An emergency stop button sits in a removable panel in the skirt of a robot's deck. Skirt and panel are both 2 mm 5052 aluminium, 106 mm high. At each end of the panel we need a piece that stays on the skirt and holds the panel flush with it.

Use the line through the panel's two M3 screws as datum. The screws are 70 mm apart, evenly about mid-height. The panel ends 6 mm outboard of this line, and the skirt begins at 6.5 mm. Inboard, a rubber buffer begins 9.5 mm from the line. The deck floor lies 51 mm below mid-height, and the skirt's top edge 53 mm above.

The screws go in from the front, with no access behind. A hard palm blow on the button is 200 N, half of it at each end. The skirt is painted with your piece on it. 600 a year, indoors.

A flat strip behind the joint, fixed to the skirt and reaching behind the panel, sets both flush because both lie on the same face.

It is 26 mm wide: 11.5 mm lies behind the skirt for welding, and 14 mm behind the panel. Its inboard edge is 8 mm from the screw line, so it misses the rubber buffer by 1.5 mm. At 98 mm high it stays 2 mm above the deck floor.

Half of the blow is 100 N, and it presses on the strap's inboard edge, 14.5 mm from the skirt's end. In 2 mm sheet that gives 100 × 14.5 / (98 × 2² / 6) = 22 MPa, so the thickness is ample even beside a weld. The alloy is 5052, like the skirt it is welded to.

Two 4.2 mm holes take self-clinching M3 nuts, since nobody can reach behind. Laser cutting finishes the piece.

The model, in CadQuery:

```python
"""Panel strap. Lies behind an end of the skirt and holds the nuts of the button panel, which stand on the y axis."""

import cadquery as cq

SHEET = 2
PLATE = 3
CLINCH = {3: 4.2, 4: 5.4, 5: 6.4}  # holes for self-clinching nuts and standoffs
DRUM_Z = 35
TUB_Z = 285
DECK_Z = DRUM_Z + 360
DECK_GAP = 1
DECK_UNDER = DECK_Z - PLATE
SKIRT_H = DECK_UNDER - DECK_GAP - TUB_Z
PANEL_W, PANEL_SCREWS = 200, (188, 70)
PANEL_STRAP, PANEL_LAP = 26, 14


strap = (
    cq.Workplane("XY")
    .center((PANEL_W - PANEL_SCREWS[0]) / 2 - PANEL_LAP + PANEL_STRAP / 2, 0)
    .rect(PANEL_STRAP, SKIRT_H - 4 * SHEET)
    .extrude(SHEET)
    .edges("|Z")
    .fillet(2)
    .faces(">Z")
    .workplane(origin=(0, 0, SHEET))
    .rarray(1, PANEL_SCREWS[1], 1, 2)
    .hole(CLINCH[3])
)

result = strap
```
